A self-driving warehouse machine has a bumper that pushes a sprung rod onto a safety switch. This part carries the rod through the chassis wall. Distances are from the wall's front face.

- Wall: steel, 8 thick, in a welded chassis, with a 25 mm hole for the part.
- Rod: steel, 16 diameter, reaching at rest from 55 ahead to 58 behind. It moves 5.6 rearward, and its rear end must stay free to reach the switch.
- Rod head: a disc 60 across, its rear face 51 ahead at rest.
- Return spring: bore 27, round the rod, seated on the wall and on the disc, 64 N at rest and 81 N at full travel.
- The push can land on the disc's rim, 30 off the axis, and the rod must not jam.
- Indoor dust; 600 a year.

The danger is a rod that cocks and sticks under an off-centre push, so length matters most. At 81 N on a 30 mm arm the rod tilts with 2.4 N m. A guide 90 long turns that into about 27 N at each end, and friction there stays near 10 N.

Placed 37 ahead of the wall and 45 behind it, the guide leaves 14 to the disc at rest, more than the 5.6 of travel, and the rod's rear end stands 5 clear.

It is turned from S235 bar, which welds readily to the wall. The fillet goes on the wall's rear face only: in front it would lift the spring off its seat. The outside is 24.84, a slip fit in the 25 hole, and it also centres the spring with about 1 mm of room all round. The bore is reamed to 16.2, so the rod slides with 0.2 of play. Chamfers at both ends of the bore keep its edges from scraping the rod.

The model, in build123d:

```python
"""Bumper guide. z runs rearward from its front end, which lies 37 ahead of the wall's front face."""

import math
from build123d import *

GUIDE_L = 90
GUIDE_D = 25


def outline(*corners):
    """A face through corners (u, v), or (u, v, radius) where one is rounded."""
    runs = []
    for k, corner in enumerate(corners):
        a, p, b = (Vector(*corners[(k + j) % len(corners)][:2]) for j in (-1, 0, 1))
        if len(corner) < 3 or not corner[2]:
            runs.append([p])
            continue
        u, v = (a - p).normalized(), (b - p).normalized()
        half = math.acos(u.dot(v)) / 2
        reach = corner[2] / math.tan(half)
        runs.append([p + u * reach, p + (u + v).normalized() * corner[2] * (1 / math.sin(half) - 1), p + v * reach])
    edges = []
    for run, following in zip(runs, runs[1:] + runs[:1]):
        if len(run) == 3:
            edges.append(Edge.make_three_point_arc(*run))
        if (run[-1] - following[0]).length > 1e-6:
            edges.append(Edge.make_line(run[-1], following[0]))
    face = Face(Wire(edges))
    return face if face.normal_at().Z > 0 else -face


def chamfered(*corners):
    """A turned profile through corners (r, z), or (r, z, chamfer)."""
    points = []
    for k, corner in enumerate(corners):
        p = Vector(*corner[:2])
        steps = [(Vector(*corners[(k + j) % len(corners)][:2]) - p).normalized() * corner[2] for j in (-1, 1)] if len(corner) > 2 else [Vector()]
        points += [(round((p + s).X, 4), round((p + s).Y, 4)) for s in steps]
    return points


def lathe(profile, mode=Mode.ADD):
    revolve(Plane.XZ * outline(*profile), Axis.Z, mode=mode)


BUMPER_GUIDE = chamfered((8.1, 0, 0.5), (GUIDE_D / 2 - 0.08, 0, 1), (GUIDE_D / 2 - 0.08, GUIDE_L, 1), (8.1, GUIDE_L, 0.5))
profile = BUMPER_GUIDE

with BuildPart() as part:
    lathe(profile)

result = part.part
```
